Design the wheel of a 16:1 worm stage that also serves as the slipping member of a clutch. Datum: the middle of the tooth face, on the wheel's axis.

- **Worm:** hardened steel, two starts, right-handed, normal module 1.5, 20 degrees, lead angle 8.89 degrees, 22.4 mm outside. Its axis crosses at 90 degrees, 34 mm away.
- **Hub:** a 29.97 mm journal, with a 44 mm flange bearing on the wheel at +6 mm.
- **Pressure plate:** 51 mm across, bearing from below. It must clear the worm.
- **Chamber:** 54 mm bore, greased.

The clutch squeezes the wheel with 7.2 kN. Torque is 21.5 N m running, 25 from rest, and up to 40 when it slips. Wheel speed is 84 rpm. The shop's module 1.5 hob is 33 mm across. Quantity: 600 a year.

Sliding on hardened steel and on two clutch faces calls for phosphor bronze. A 16:1 ratio with two starts gives 32 teeth. The blank is turned to 52.4 mm, which clears the chamber by 0.8 mm all round, and its rim is turned hollow to follow the worm.

The teeth are roughed, then finished by plunging the hob in at mid-face, which hollows the flanks over 10.4 of the 12 mm face. The hob is larger than the worm, so contact starts near the middle and has to be run in.

A boss 2.5 mm high carries the lower clutch face. Without it the 51 mm plate would run about 1 mm into the worm. At 44 mm the boss stays below the tooth roots at 44.8, so the hob passes over it. With the 30 mm bore chamfered, each clutch face bears 7,200 / 766 = 9.4 MPa.

The model, in FreeCAD:

```python
"""Worm wheel. Throated: rim and flanks wrap round the worm. It turns on its hub only when the clutch slips."""

import FreeCAD as App
import Part
from FreeCAD import Vector
from math import acos, atan2, cos, degrees, hypot, pi, radians, sin, sqrt, tan

MODULE = 1.5
TEETH = 32
PRESSURE_ANGLE = 20
LEAD_ANGLE = 8.89
WHEEL_PITCH_D = MODULE * TEETH / cos(radians(LEAD_ANGLE))
THROAT_D = round(WHEEL_PITCH_D + 2 * MODULE, 2)
THROAT_R = 11  # of the rim, which wraps round the worm
HOB_R, HOLLOW_W = 14.6, 10.4  # pitch radius of the 33 mm hob, and how wide it hollows the flanks; one of the worm's own size would fit closer
TOOTH_DEPTH = 2.25 * MODULE
BACKLASH = 0.1
WHEEL_D, WHEEL_FACE, WHEEL_BORE, WHEEL_BOSS = 52.4, 12, 30, 2.5
FRICTION_D = 44


def polar(r, angle):
    return r * cos(radians(angle)), r * sin(radians(angle))


def chamfered(rows):
    """The corners of an outline, with each chamfer as two."""
    out = []
    for k, (d, z, *c) in enumerate(rows):
        for other in (rows[k - 1], rows[(k + 1) % len(rows)]) if c else ():
            part = c[0] / hypot((other[0] - d) / 2, other[1] - z)
            out.append((d + (other[0] - d) * part, z + (other[1] - z) * part))
        out += [] if c else [(d, z)]
    return out


def half_section(rows):
    """The half section of a turned piece, to be revolved about Z."""
    points = [Vector(d / 2, 0, z) for d, z in chamfered(rows)]
    return Part.Face(Part.makePolygon(points + points[:1]))


def flank_wrap(z):
    """How much thicker a tooth is at z than at mid-face, where the hob is plunged in."""
    return 2 * (HOB_R - sqrt(HOB_R ** 2 - min(abs(z), HOLLOW_W / 2) ** 2)) * tan(radians(PRESSURE_ANGLE))


def spline(points):
    curve = Part.BSplineCurve()
    curve.interpolate(points)
    return curve.toShape()


def tooth_gap(z):
    """The gap between two involute teeth at z from the wheel's middle: narrowed by the throat, and turned by the lead angle."""
    pitch_r, root_r = WHEEL_PITCH_D / 2, THROAT_D / 2 - TOOTH_DEPTH
    pressure = atan2(tan(radians(PRESSURE_ANGLE)), cos(radians(LEAD_ANGLE)))
    base_r = pitch_r * cos(pressure)
    at_base = (pi * pitch_r / TEETH + BACKLASH - flank_wrap(z)) / 2 / pitch_r - tan(pressure) + pressure
    middle = degrees(pi / TEETH + z * tan(radians(LEAD_ANGLE)) / pitch_r)
    radii = [root_r + (WHEEL_D / 2 + 0.2 - root_r) * k / 5 for k in range(6)]
    rolls = [acos(min(base_r / r, 1)) for r in radii]
    left, right = [[Vector(*polar(r, middle + side * degrees(at_base + tan(roll) - roll)), z) for r, roll in zip(radii, rolls)] for side in (-1, 1)]
    return Part.Wire([spline(left), Part.makeLine(left[-1], right[-1]), spline(right[::-1]), Part.makeLine(right[0], left[0])])


WHEEL_FOOT = -WHEEL_FACE / 2 - WHEEL_BOSS
WHEEL_OUTSIDE = [(FRICTION_D, WHEEL_FOOT), (FRICTION_D, -WHEEL_FACE / 2), (WHEEL_D, -WHEEL_FACE / 2), (WHEEL_D, WHEEL_FACE / 2)]
WHEEL_INSIDE = [(WHEEL_BORE, WHEEL_FACE / 2, 0.5), (WHEEL_BORE, WHEEL_FOOT, 0.5)]

ORIGIN, AXIS = Vector(0, 0, 0), Vector(0, 0, 1)

gap = Part.makeLoft([tooth_gap((WHEEL_FACE / 2 + 0.2) * k / 3) for k in range(-3, 4)], True, False, False, 8)
wheel = half_section(WHEEL_OUTSIDE + WHEEL_INSIDE).revolve(ORIGIN, AXIS, 360)
wheel = wheel.cut(Part.makeTorus(THROAT_D / 2 + THROAT_R, THROAT_R))
wheel = wheel.rotated(ORIGIN, AXIS, 180 / TEETH)  # the seam of the rim falls in a gap, not on a tooth
wheel = wheel.cut([gap.rotated(ORIGIN, AXIS, 360 * k / TEETH) for k in range(TEETH)])

result = wheel
Part.show(result)
```
